An ellipsometer's light source needs a small, sharply bounded opening at the focus of its collimating lens, because the size of that opening sets how parallel the light is.

- The collimator's focal length is 75 mm.
- Light must leave the lens within 0.85° of the beam's axis.
- Sideways play of the opening may turn the beam by 0.05° at most.
- The seat is a 25.5 mm bore in the source tube. It ends at a shoulder with a 22 mm hole, and the shoulder lies at the lens's focus.
- A ground glass diffuser, 25.4 mm across, is pressed flat against the side away from the lens. An LED lights it from behind.
- Light reflected by the lens must not be thrown back toward it.
- Indoor use at 18 to 28 °C.
- Needed: 30 a year.

The permitted spread gives the hole. A 2 mm opening, up to 0.05 mm off centre at a focal length of 75 mm, lets light out within atan(1.05 / 75) = 0.80° of the axis. A 2.2 mm hole would already give 0.88°.

The outside is 25.4 mm. In its 25.5 mm seat the disc can shift by 0.05 mm, which turns the beam by atan(0.05 / 75) = 0.04°. No centring feature is needed beyond the rim itself.

A flat disc of 0.5 mm steel sheet is enough. Its rim rests on the shoulder over 1.7 mm all round, which puts the hole's front edge at the focus, and the diffuser lies directly on its back, close behind the opening.

Laser cutting makes the hole and the rim from one sheet without tooling, which suits 30 a year. The steel is then blackened so that it absorbs light returning from the lens.

CAD program (OpenSCAD, mm):

```openscad
// Field aperture.

$fn = 96;

OPTIC_D = 25.4;
APERTURE_T = 0.5;
APERTURE_D = 2;

eps = 0.01;

inside = APERTURE_D;
outside = OPTIC_D;
height = APERTURE_T;

// A cylinder from start to end along z.
module rod(d, start, end) {
    translate([0, 0, start])
        cylinder(d = d, h = end - start);
}

difference() {
    rod(outside, 0, height);
    rod(inside, -eps, height + eps);
}
```
